- In a fishing reel, a star wheel and its nut compress disc springs along a shaft to set the drag. This part lies between nut and springs, and must keep the star from creeping, with a click that can be felt both ways.
- Shaft: 8 mm diameter with flats 6 mm apart. The part may not turn on it, but follows the nut along it for 2 mm.
- Nut side: a flat flange of 12.6 mm diameter, which turns against the part.
- Spring side: the top spring's inner edge, between 8.2 and about 9.4 mm diameter.
- Thrust: up to 1,070 N.
- Round the part is the star's skirt, 8.2 mm in inner radius, with 20 flutes of 3 mm radius, 0.15 mm deep.
- A few newtons on the star's 34 mm arms should overcome the click.
- Salt spray. 10,000 a year.

The part is a thrust washer and a detent at once, so I make both from one blank: 0.8 mm hard 301 spring strip, pierced and then blanked.

The hub is 10.8 mm across, wide enough to cover the spring's inner edge. Its hole has flats 6.1 mm apart, so it slides on the shaft but cannot turn.

A curved arm, 1.2 mm wide, runs 100° round the hub at 7.2 mm radius. It starts outside the nut's flange, so the thrust never pinches it. It bends in the plate's own plane and ends in a round nose of 0.9 mm radius.

When free, the nose reaches 8.55 mm. It is therefore sprung 0.2 mm in a flute and a little over 0.3 mm between flutes. The round nose in shallow flutes climbs out either way.

The root has a 0.5 mm fillet. With the nose between flutes I estimate 1,000 MPa there: about 26 N at a lever of 7.2 mm, on a section 1.2 mm wide and 0.8 mm thick. That is about the yield strength of full-hard 301, so the arm may take a slight set, and its life is to be tested.

The part in CadQuery (millimetres):

```python
"""Click plate. The star nut's keyed thrust washer; its arm springs 0.3 mm in the plate's own plane, so that the nose clicks in the star's flutes either way."""

from math import cos, radians, sin
import cadquery as cq

DRIVE_D = 8
DRIVE_FLATS = 6
SKIRT_R = 8.2
FLUTE_DEPTH = 0.15
CLICK_T, CLICK_HUB_R, CLICK_ARM_R, CLICK_ARM_W, CLICK_ARC, CLICK_NOSE_R, CLICK_PRELOAD, CLICK_ROOT_R = 0.8, 5.4, 7.2, 1.2, 100, 0.9, 0.2, 0.5


def polar(r, angle, centre=(0, 0)):
    return centre[0] + r * cos(radians(angle)), centre[1] + r * sin(radians(angle))


def keyway(d, flats, height):
    """A round with two flats."""
    key = cq.Workplane("XY").circle(d / 2).extrude(height)
    return key.intersect(cq.Workplane("XY").rect(d + 1, flats).extrude(height))


def shaft_hole(height, flats=DRIVE_FLATS, d=DRIVE_D):
    return keyway(d + 0.1, flats + 0.1, height)


hub = cq.Workplane("XY").circle(CLICK_HUB_R).extrude(CLICK_T)

root_mid = CLICK_ARM_R / 2
root_end = CLICK_ARM_R - CLICK_ARM_W / 2 - 0.05
root = (
    cq.Workplane("XY")
    .center(root_mid, 0)
    .slot2D(2 * (root_end - root_mid) + 2 * CLICK_ARM_W, 2 * CLICK_ARM_W)
    .extrude(CLICK_T)
    .rotate((0, 0, 0), (0, 0, 1), -CLICK_ARC)
)

arm_in, arm_out = CLICK_ARM_R - CLICK_ARM_W / 2, CLICK_ARM_R + CLICK_ARM_W / 2
arm = (
    cq.Workplane("XY")
    .moveTo(*polar(arm_in, -CLICK_ARC))
    .threePointArc(polar(arm_in, -CLICK_ARC / 2), polar(arm_in, 0))
    .threePointArc(polar(CLICK_ARM_W / 2, 90, polar(CLICK_ARM_R, 0)), polar(arm_out, 0))
    .threePointArc(polar(arm_out, -CLICK_ARC / 2), polar(arm_out, -CLICK_ARC))
    .threePointArc(
        polar(CLICK_ARM_W / 2, -CLICK_ARC - 90, polar(CLICK_ARM_R, -CLICK_ARC)),
        polar(arm_in, -CLICK_ARC),
    )
    .close()
    .extrude(CLICK_T)
)

nose = (
    cq.Workplane("XY")
    .center(SKIRT_R + FLUTE_DEPTH + CLICK_PRELOAD - CLICK_NOSE_R, 0)
    .circle(CLICK_NOSE_R)
    .extrude(CLICK_T)
)

plate = (
    hub.union(root)
    .union(arm)
    .edges("|Z")
    .edges(cq.selectors.NearestToPointSelector((0, -CLICK_ARM_R, CLICK_T / 2)))
    .fillet(CLICK_ROOT_R)
    .union(nose)
    .cut(shaft_hole(CLICK_T))
)

result = plate
```
